Inside a rotary module, a cap must keep dirt and grease off an optical code disc, 26 mm across, that spins at up to 6,000 rpm. It mounts on the rear face of a bearing plate, the datum, which has a recess 36 across and 1.5 deep and two M2 threads level with the axis, 20.25 to each side. In the recess lies a circuit board 33 across, its rear face 0.5 deep, with a tab 16.5 wide that leaves upward, centred 5.8 to the right, seen from the rear. Behind the datum, the disc runs at 1.9 to 2.2, its 18 mm hub continues to 5.6, and a cam turns at 6.3; above the cam a sensor 5 across reaches down to 13 from the axis, its near side at 5.5. The surrounding housing is 44.8 in bore, with a flat roof 19 above the axis. Expect 800 caps a year and no load beyond the screws.

A thin cup with ears is awkward to machine and easy to mould, so it is injection moulded in PBT-GF30, which stays stiff at a wall of 1 mm. At 800 a year the mould weighs on each cap. Every feature therefore draws along the axis, the long walls with 1.1° of draft inside and 1.3° outside, and the mould needs no slides; it parts at the ears' seat.

The skirt is 35.8 across and enters the recess by 1.2 with 0.1 of play all round, which centres the cap and makes the path for dirt longer. A gap 17 wide in the skirt lets the board's tab out. The rear hole is 19 mm, 0.5 clear of the turning hub.

Two ears, 1 thick and 44.2 across, fit inside the housing's bore. Their screw slots are open outward, because a closed hole would leave a rim of only 0.75 mm there.

CAD program (CadQuery, mm):

```python
"""Encoder cap, from its rear face: z runs forward to the plate, y up. The datum is at z = CAP_EAR_Z."""

from math import radians, tan
import cadquery as cq

REAR_L = 32
CLEAR = {2: 2.2, 2.5: 2.7, 3: 3.2}
PLATE_D, PLATE_RIM_T, PLATE_SUNK = 45, 5, 2
PLATE_X = REAR_L + PLATE_SUNK - PLATE_RIM_T
PLATE_HOLE = 15
PAD_R = 2.1
PLATE_PCD = 40.5
TAB_Y = -5.8
TAB_WAY_W = 17
DISC_HUB_D = 18
CAP_X, CAP_D, CAP_L, CAP_WALL, CAP_HOLE, CAP_DRAFT = 24.1, 35.8, 6.1, 1, DISC_HUB_D + 1, 1
CAP_EAR_T, CAP_EAR_W, CAP_EARS_D = 1, 5.4, 44.2
WINDOW_NEAR, WINDOW_FAR = TAB_Y - TAB_WAY_W / 2, TAB_Y + TAB_WAY_W / 2


def turned(points):
    """A turned piece from its half section through (radius, z) points."""
    return cq.Workplane("XZ").polyline(points).close().revolve(360, (0, 0, 0), (0, 1, 0))


CAP_EAR_Z = PLATE_X - CAP_X  # the ears' seat, and the mould's parting
CAP_TAPER = CAP_EAR_Z * tan(radians(CAP_DRAFT))
CAP_INSIDE = [(0, CAP_WALL), (CAP_D / 2 - CAP_WALL - CAP_TAPER - 0.5, CAP_WALL), (CAP_D / 2 - CAP_WALL - CAP_TAPER, CAP_WALL + 0.5), (CAP_D / 2 - CAP_WALL, CAP_L)]
CAP_OUTSIDE = [(0, 0), (CAP_D / 2 - CAP_TAPER - 1, 0), (CAP_D / 2 - CAP_TAPER, 1), (CAP_D / 2, CAP_EAR_Z), (CAP_D / 2, CAP_L)]

ears = (
    cq.Workplane("XY", origin=(0, 0, CAP_EAR_Z - CAP_EAR_T))
    .slot2D(PLATE_PCD + CAP_EAR_W, CAP_EAR_W)
    .extrude(CAP_EAR_T)
    .intersect(cq.Workplane("XY").circle(CAP_EARS_D / 2).extrude(CAP_L))
)

# the ears are forks for the screws
forks = (
    cq.Workplane("XY")
    .polarArray((PLATE_PCD + CLEAR[2]) / 2, 0, 360, 2)
    .slot2D(2 * CLEAR[2], CLEAR[2])
    .extrude(CAP_L)
)

# through the plate's rim and the cap's skirt
tab_way = (
    cq.Workplane("XY", origin=(WINDOW_NEAR, PLATE_HOLE / 2, CAP_EAR_Z))
    .box(WINDOW_FAR - WINDOW_NEAR, PLATE_D / 2 + 2 * PAD_R - PLATE_HOLE / 2, CAP_L, centered=False)
    .edges("|Z")
    .fillet(PAD_R)
)

cap = (
    turned([*CAP_OUTSIDE, (0, CAP_L)])
    .union(ears)
    .cut(turned([*CAP_INSIDE, (0, CAP_L)]))
    .cut(cq.Workplane("XY").circle(CAP_HOLE / 2).extrude(CAP_L))
    .cut(forks)
    .cut(tab_way)
)

result = cap
```
